We need a folding propeller blade for a spraying drone; two make a propeller that turns anticlockwise from above and lifts 190 N at no more than 4,400 rpm. The blade swings on an upright 8 mm pivot, 36 mm from the rotor's axis, and may reach 450 mm from that axis. Its root has 10 mm of height between friction washers of 22 mm diameter, and the hub's centre block stands 18 mm inboard of the pivot. A stainless bush sits in the root: 12 mm outside, 10 mm high, with a central flange 30 mm wide and 2 mm thick, pierced by six 5 mm holes. Stones, sun and spray are expected, and renters break blades often. Plan for 1,600 a year, plus spares.

Frequent replacement and a twisted shape favour injection moulding. PA6-GF30 flows round the steel bush and through its flange holes, which locks the two together.

The blade reaches 370 mm from its pivot. Its chord is 83 mm near the root, at 22°, and 27 mm at the tip, at 7°, because the tip moves faster. Edges stay at least 0.8 mm thick and have 2° draft, so they fill and release.

The solid eye is 34 mm across and clears the hub block by 1 mm. I estimate a pull of 3.2 kN at full speed; over 180 mm² of plastic this is 18 MPa. Beyond the eye, a 5.2 mm neck flexes and lets the blade cone upward, which relieves bending. Its fatigue life needs a spin test.

The part in CadQuery (millimetres):

```python
"""Blade CCW. The origin lies on the pivot's axis, 36 mm from the rotor's, at half the eye's height; x runs toward the tip and z up."""

import math
import cadquery as cq

EYE_D = 34
EYE_FACE_D = 23
EYE_T = 10
EYE_RIM_T = 5.6
EYE_BUSH_D, EYE_FLANGE, EYE_KEYS, EYE_KEY_D, EYE_KEY_R = 12, (30, 2), 6, 5, 10.5  # the steel bush in the blade's eye
BLADE = [(0, 16.8, -2.6, -16.8, -2.6, 5.2, 5, 5), (15, 16.8, -2.6, -16.8, -2.6, 5.2, 5, 5), (30, 17.5, -0.5, -22, -4.2, 5.2, 4, 3.8),
         (47, 21, 6, -36, -10, 5.2, 2.2, 1.4), (72, 25, 12, -52, -19, 4.8, 1.6, 0.9), (126, 24, 9, -44, -12, 4.5, 1.4, 0.8),
         (224, 20, 3.5, -31, -6, 3.8, 1.2, 0.8), (306, 17, 0.5, -21, -5, 2.9, 1, 0.8), (370, 13, -2, -14, -5.2, 2.2, 0.9, 0.8)]
AIRFOIL = ((0.08, 0.66), (0.25, 1), (0.5, 0.9), (0.75, 0.52))


def tan(degrees):
    return math.tan(math.radians(degrees))


def blade_spans():
    """Four rows for each span of the blade's table, on curves that join smoothly and never overshoot it."""
    rates = [[(v - u) / (b[0] - a[0]) for u, v in zip(a, b)] for a, b in zip(BLADE, BLADE[1:])]
    slopes = [rates[0], *([2 * p * q / (p + q) if p * q > 0 else 0 for p, q in zip(a, b)] for a, b in zip(rates, rates[1:])), rates[-1]]
    for k in range(len(BLADE) - 1):
        h = BLADE[k + 1][0] - BLADE[k][0]
        yield [[(1 + 2 * t) * (1 - t) ** 2 * a + t * (1 - t) ** 2 * h * p + t * t * (3 - 2 * t) * b + t * t * (t - 1) * h * q
                for a, b, p, q in zip(BLADE[k], BLADE[k + 1], slopes[k], slopes[k + 1])] for t in (0, 1 / 3, 2 / 3, 1)]


def blade_section(row):
    """A flat-bottomed airfoil with blunt, drafted edges."""
    x, lead_y, lead_z, trail_y, trail_z, thickness, lead_h, trail_h = row
    lead_top = (lead_y - tan(2) * lead_h, lead_z + lead_h)
    trail_top = (trail_y + tan(2) * trail_h, trail_z + trail_h)
    back = [(lead_top[0] + (trail_top[0] - lead_top[0]) * along,
             lead_top[1] + (trail_top[1] - lead_top[1]) * along + rise * (thickness - 0.75 * lead_h - 0.25 * trail_h))
            for along, rise in AIRFOIL]
    return (
        cq.Workplane("YZ", origin=(x, 0, 0))
        .moveTo(lead_y, lead_z)
        .lineTo(*lead_top)
        .spline([*back, trail_top], parameters=[0, 0.16, 0.34, 0.56, 0.78, 1], includeCurrent=True)
        .lineTo(trail_y, trail_z)
        .close()
        .val()
    )


def make_bush_flange():
    """Takes the pivot's load, and hands it to the blade round its flange and through the flange's holes."""
    return (
        cq.Workplane("XY")
        .circle(EYE_FLANGE[0] / 2)
        .polarArray(EYE_KEY_R, 180 / EYE_KEYS, 360, EYE_KEYS)
        .circle(EYE_KEY_D / 2)
        .extrude(EYE_FLANGE[1] / 2, both=True)
    )


def make_blade():
    """Turns anticlockwise, seen from above. The root is solid, moulded round its bush, and bears twice the pull at full speed.
    Blades are paired by their moment."""
    blade = cq.Workplane("XY")
    for rows in blade_spans():
        blade = blade.union(cq.Workplane(obj=cq.Solid.makeLoft([blade_section(row) for row in rows])))
    eye = (
        cq.Workplane("XZ")
        .polyline([(0, -EYE_T / 2), (EYE_FACE_D / 2, -EYE_T / 2), (EYE_D / 2, -EYE_RIM_T / 2),
                   ((EYE_D - 0.12) / 2, EYE_RIM_T / 2), (EYE_FACE_D / 2, EYE_T / 2), (0, EYE_T / 2)])
        .close()
        .revolve(360, (0, 0), (0, 1))
    )
    bore = cq.Workplane("XY").circle(EYE_BUSH_D / 2).extrude(EYE_T, both=True)
    return blade.union(eye).cut(bore).cut(make_bush_flange())


result = make_blade()
```
